Rear half of a toy robot's round head, which a child turns by hand. Datum: the head's centre; y points backward, z up.

- The front half meets it at y = 0: a 35.5 mm radius sphere, with a rebate of 34.6 mm radius, 1.4 mm deep. A crest 19 mm wide and 1.1 mm high, hollow beneath, runs over the crown, with a stripe 3.8 mm wide and 0.6 mm high at x ±15 on each side; all three cross the joint and go on over the rear half. The front half's two 4.6 mm screw posts end at x ±20, y -8, z 18, for 2.3 x 8 mm tapping screws driven from behind.
- Ears, 26 mm round with fins reaching 20.5 mm up and down, are trapped in the joint at both sides.
- A 28 mm speaker faces backward at y 28.5.
- The torso has an 18.3 mm neck hole. Its rim is 33.3 mm and its roof's underside about 36 mm below the datum. A 15.5 x 1.5 mm O-ring, 34.8 mm below, gives friction.
- Turn: 30 degrees each way. Torso pins of 2.6 mm end at x ±7.9, y 8, z -41.5.
- Six 0.8 mm leads pass down the neck.
- Loads: 133 N on the crown, 0.45 N m of twist.
- 100,000 a year.

Everything that turns or is trapped lies in the joint, so a half shell in ABS, 2 mm thick, can be moulded with its half of the neck in one piece.

The neck is 18 mm across in the 18.3 mm hole. Its groove takes the O-ring, and a 22.6 mm flange below the roof stops the head being pulled out. The 12.4 mm bore passes the leads. Two lugs under the flange meet the torso's pins at 30 degrees, before the leads can wind up.

A lip 0.9 mm thick and 1.2 mm high enters the front's rebate with 0.1 mm of play. It stops at the ears, whose openings break the rim, and at the crest, whose hollow leaves it no wall to stand on.

The screw wells reach 8 mm past the joint to the front's posts. They are 5 mm wide inside, with 1.5 mm under the screw's head. The speaker lies in a 28.15 mm ring behind 19 holes of 1.8 mm. Twist on the neck's lugs remains to be tested.

The model, in build123d:

```python
"""Head rear."""

import math
from build123d import *

X, Y, Z = Vector(1, 0, 0), Vector(0, 1, 0), Vector(0, 0, 1)
SIDES = (1, -1)  # left, right
CUT = Mode.SUBTRACT
KEEP = Mode.INTERSECT
WALL = 2.0
LEAST_DRAFT = 0.6
DRAFT = 0.7
LIP_W, LIP_PLAY, LIP_HIGH = 1.0, 0.1, 1.2
RELIEF = 0.6
CLEAR_D = 2.7
WELL_D = 5.0
WELL_OUT = 7.4
SEAT = 1.5
HEAD_Z, HEAD_R = 183.5, 35.5
CREST_W, CREST_H, CREST_ARC, CREST_CORNER = 19, 1.1, 53, 4
STRIPE_X, STRIPE_W, STRIPE_ARC = 15, 3.8, 39
FLANGE_IN = HEAD_R - WALL - 1.5
EAR_R = 13
EAR_FIN = 20.5
EAR_FIN_W = 3.8
HEAD_SCREW = (20, -8, 18)
SPEAKER_D, SPEAKER_Y = 28, 28.5
SKIRT_R, NECK_R, NECK_BORE, NECK_FLANGE_R = 17.5, 9, 6.2, 11.3
COLLAR_Z, NECK_FLANGE_Z, NECK_RING_Z = 150.2, (144.2, 146), 148.7
NECK_LUG = 3
NECK_STOP_Z = 142


def pin(at, way, d, length, draft=DRAFT):
    """A round post or hole: d across at its tip, widening along way."""
    plane = Plane(Plane(at, z_dir=way).location * Rot(0, 0, 37))
    if not draft:
        return Solid.make_cylinder(d / 2, length, plane)
    return Solid.make_cone(d / 2, d / 2 + length * math.tan(math.radians(draft)), length, plane)


def slab(at, way, across, w, h, length, draft=DRAFT):
    """A rib or pocket: w (along across) by h at its tip, widening along way."""
    grow = length * math.tan(math.radians(draft))
    place = Plane(at, x_dir=across, z_dir=Vector(across).cross(Vector(way))).location * Pos(-w / 2, 0, -h / 2)
    return place * (Solid.make_wedge(w, length, h, -grow, -grow, w + grow, h + grow) if draft else Solid.make_box(w, length, h))


def prism(face, way, start, end):
    """An outline carried along way, between two distances from its own plane."""
    return Solid.extrude(Pos(way * start) * face, way * (end - start))


def tapered(face, way, start, end, draft):
    """A prism that narrows along way."""
    face = face if face.normal_at().dot(way) > 0 else -face
    return Solid.extrude_taper(Pos(way * start) * face, way * (end - start), draft) if draft else prism(face, way, start, end)


def beyond(way, at=(0, 0, 0)):
    """All that lies on that side of a plane."""
    return Plane(at, z_dir=way).location * Pos(-400, -400) * Solid.make_box(800, 800, 400)


def ball(r, way=-Y):
    """A sphere about the origin that is unbroken on the side toward way."""
    return Plane((0, 0, 0), x_dir=-way, z_dir=Z).location * Solid.make_sphere(r)


def both(at):
    """A place on the left, and its twin on the right."""
    return [Vector(s * at[0], at[1], at[2]) for s in SIDES]


def tongue(outer, inner, way):
    """The lip that stands from one half's rim into the other, along way."""
    return prism(outer, way, 0, LIP_HIGH) - prism(inner, way, -1, LIP_HIGH + 1)


def screw_well(seat, way, length=45):
    """The hollow of a screw's well: way points from the boss that it meets toward the screw's head."""
    return [pin(seat + way * SEAT, way, WELL_D, length, LEAST_DRAFT), pin(seat - way, way, CLEAR_D, SEAT + 2, 0)]


def turned(points, axis=Axis.Z):
    """A body of revolution through (radius, height) corners; a third number rounds that corner."""
    with BuildPart() as part:
        with BuildSketch(Plane((0, 0, 0), x_dir=Y if axis == Axis.X else X, z_dir=(Y if axis == Axis.X else X).cross(axis.direction))) as profile:
            with BuildLine():
                Polyline(*[p[:2] for p in points], close=True)
            make_face()
            for r, h, radius in (p for p in points if len(p) > 2):
                fillet(profile.vertices().sort_by_distance((r, h, 0))[0], radius)
        revolve(axis=axis)
    return part.part


def ear_fin(grow=0, draft=0):
    """The two fins of an ear, seen from the side; they narrow toward their tips."""
    root, tip = EAR_FIN_W / 2 + 0.8 + grow, EAR_FIN_W / 2 - 0.5 + grow
    with BuildSketch(Plane.YZ) as outline:
        Polygon((root, 0), (tip, EAR_FIN + grow), (-tip, EAR_FIN + grow), (-root, 0), (-tip, -EAR_FIN - grow), (tip, -EAR_FIN - grow), align=None)
        fillet([v for v in outline.vertices() if abs(v.Y) > 1], tip - 0.3)
    return tapered(outline.sketch.face(), X, 22, 42, draft)


def ear_openings():
    left = [s - ball(FLANGE_IN - 0.3, X) for s in (pin(X * 20, X, 2 * EAR_R + 0.3, 25, 0), ear_fin(0.15))]
    return left + [Rot(0, 0, 180) * s for s in left]


def head_band(x0, x1, r, high, flank, arc):
    """A band over the crown between x0 and x1, standing high above a sphere of radius r; it runs arc degrees to each side of the top."""
    on = lambda x, radius: (x, math.sqrt(radius ** 2 - x ** 2))
    with BuildPart() as band:
        with BuildSketch(Plane.XZ.rotated((arc, 0, 0))):
            with BuildLine():
                ThreePointArc(on(x0 + flank, r + high), on((x0 + x1) / 2, r + high), on(x1 - flank, r + high))
                Polyline(on(x1 - flank, r + high), on(x1, r - 0.3), on(x1, r - 1.6), on(x0, r - 1.6), on(x0, r - 0.3), on(x0 + flank, r + high))
            make_face()
        revolve(axis=Axis((0, 0, 0), (-1, 0, 0)), revolution_arc=2 * arc)
    return band.part


def crest(inset=0):
    """The broad band over the crown, with round corners at both ends; inset, the hollow under it."""
    r, half, arc = HEAD_R - inset, (CREST_W - inset) / 2, CREST_ARC - 1.5 * inset
    with BuildSketch(Plane.XZ) as outline:
        with Locations((0, (r - 0.3) * math.cos(math.radians(arc)) + r / 2)):
            RectangleRounded(2 * half + 0.2, r, CREST_CORNER)
    return head_band(-half, half, r, CREST_H, 1.5, arc) & prism(outline.sketch.face(), Y, -r, r)


def head_core(inset, way):
    """The room in the head and its neck."""
    with BuildPart() as room:
        add(ball(HEAD_R - inset, way))
        add(Rot(0, 0, 90) * turned([(0, -33.4 + inset), (25, -31.4 + inset), (25, -40), (0, -40)]), mode=CUT)
        add(crest(inset))
        add(pin(-Z * 25, -Z, 2 * (NECK_BORE + (WALL - inset) / 2), 20, 0))
    return room.part


def head_shell(way):
    collar, ring = COLLAR_Z - HEAD_Z, NECK_RING_Z - HEAD_Z
    low, high = (z - HEAD_Z for z in NECK_FLANGE_Z)
    with BuildPart() as shell:
        add(ball(HEAD_R, way))
        add(beyond(-Z, Z * (collar + 1.5)), mode=CUT)
        # Skirt, neck with the groove of its 15.5 x 1.5 O-ring, and flange
        add(Rot(0, 0, 90) * turned([(0, -28.5), (SKIRT_R + 1, -28.5), (SKIRT_R - 0.5, collar + 0.9, 0.8), (NECK_R, collar + 0.1), (NECK_R, ring + 1.1),
                                    (NECK_R - 1.1, ring + 1), (NECK_R - 1.1, ring - 1), (NECK_R, ring - 1.1), (NECK_R, high + 0.15),
                                    (NECK_FLANGE_R, high), (NECK_FLANGE_R, low + 0.3), (0, low - 0.4)]))
        add(crest())
        add([head_band(s * STRIPE_X - STRIPE_W / 2, s * STRIPE_X + STRIPE_W / 2, HEAD_R, RELIEF, 0.7, STRIPE_ARC) for s in SIDES])
        add(head_core(WALL, way), mode=CUT)
        add(beyond(way), mode=KEEP)
    return shell.part


def head_seam(inset):
    """The helmet's outline in its seam, a full circle."""
    return (Plane.XZ * Face(Wire.make_circle(HEAD_R - inset)))


def ear_ribs(way):
    """Ribs behind the flanges of the ears."""
    return [slab(Vector(s * 25.9, 0, z) + way * 10, way, X, 3.8, 1.3, 18) for s in SIDES for z in (-7, 7)]


with BuildPart() as rear:
    add(head_shell(Y))
    # The lip stops short of the ears and the crest
    gaps = [slab(-Y * 5, Y, X, 90, 2 * EAR_FIN + 1, 10, 0), slab(Vector(0, -5, 30), Y, X, CREST_W - 1.6, 20, 10, 0)]
    add((tongue(head_seam(WALL - LIP_W), head_seam(WALL - LIP_PLAY), -Y) & beyond(Z, -Z * 27.7)) - gaps)
    # Screw wells, speaker seat, ear ribs and the lugs that limit the turn
    inside = [pin(at, Y, WELL_OUT, 40, LEAST_DRAFT) for at in both(HEAD_SCREW)] + ear_ribs(Y)
    inside.append(pin(Y * (SPEAKER_Y - 2.5), Y, SPEAKER_D + 2.8, 10) - pin(Y * SPEAKER_Y, -Y, SPEAKER_D + 0.15, 9) - pin(Y * 40, -Y, SPEAKER_D - 1.9, 20))
    add([s & ball(HEAD_R - WALL / 2, Y) for s in inside])
    add([slab((s * (NECK_FLANGE_R - 2.2), NECK_LUG, NECK_STOP_Z - HEAD_Z + 0.7), -Y, X, 3.6, 4, NECK_LUG, 0) for s in SIDES])
    add([s for at in both(HEAD_SCREW) for s in screw_well(at, Y)] + ear_openings(), mode=CUT)
    # Sound holes
    with BuildSketch(Plane.XZ.offset(-SPEAKER_Y)):
        Circle(0.9)
        for radius, count in ((4.8, 6), (9.6, 12)):
            with PolarLocations(radius, count):
                Circle(0.9)
    extrude(amount=-10, mode=CUT)

result = rear.part
```
